A 624 ball bearing (bore 4 mm, width 5 mm, inner ring 6.9 mm outside) rolls in a track and keeps a weld head's shaft from turning. The part wanted here holds that bearing on the end of an arm. The bearing sits against a 6.5 mm boss on the arm, and behind the boss lies an M4 thread, 7.7 mm deep. Beyond the bearing's outer face there are 4 mm to the housing wall. The roller pushes sideways with up to 4 N, either way, for some millions of short strokes a year at up to 93 °C. 300 pieces a year cover the need.

I make the stud a shouldered screw, turned from 303 stainless with journal, shoulder and thread in one chucking, so they run true to each other. Stainless needs no plating, which would change the fit of the 4 mm journal.

The head is 6.5 mm in diameter, less than the 6.9 mm inner ring, so it clamps that ring alone. At 2.5 mm high it leaves 1.5 mm to the wall. A slot, 1 x 1 mm, takes a screwdriver.

The journal is 4.7 mm long. A 1.5 mm relief groove starts just inside the bearing's 5 mm width, so the ring can clamp against the boss before the thread runs out. The groove's 3.1 mm core is the weakest section: 4 N x 3.7 mm, to the groove's far end, gives only about 5 MPa. The M4 thread ends 6.5 mm beyond the bearing, short of the bottom of the hole.

CAD program (CadQuery, mm):

```python
"""Roller stud. The head bears on z = 0."""

import cadquery as cq

M4_D = 4
RELIEF_W, RELIEF_DEEP = 1.5, 0.45  # groove behind a turned thread
LEAD_IN = 0.5
ROLLER_BORE = 4
ROLLER_W = 5
BOSS_D = 6.5
STUD_HEAD_T, STUD_THREAD_L, STUD_JOURNAL = 2.5, 6.5, 4.7
SLOT_W, SLOT_DEEP = 1, 1

stud = (
    cq.Workplane("XY")
    .circle(BOSS_D / 2)
    .extrude(STUD_HEAD_T)
    .faces("<Z")
    .workplane()
    .circle(ROLLER_BORE / 2)
    .extrude(STUD_JOURNAL)
    .faces("<Z")
    .workplane()
    .circle(M4_D / 2 - RELIEF_DEEP)
    .extrude(RELIEF_W)
    .faces("<Z")
    .workplane()
    .circle(M4_D / 2)
    .extrude(ROLLER_W + STUD_THREAD_L - STUD_JOURNAL - RELIEF_W)
    .faces("<Z")
    .edges()
    .chamfer(LEAD_IN)
    .faces(">Z")
    .workplane()
    .rect(2 * BOSS_D, SLOT_W)
    .cutBlind(-SLOT_DEEP)
)

result = stud
```
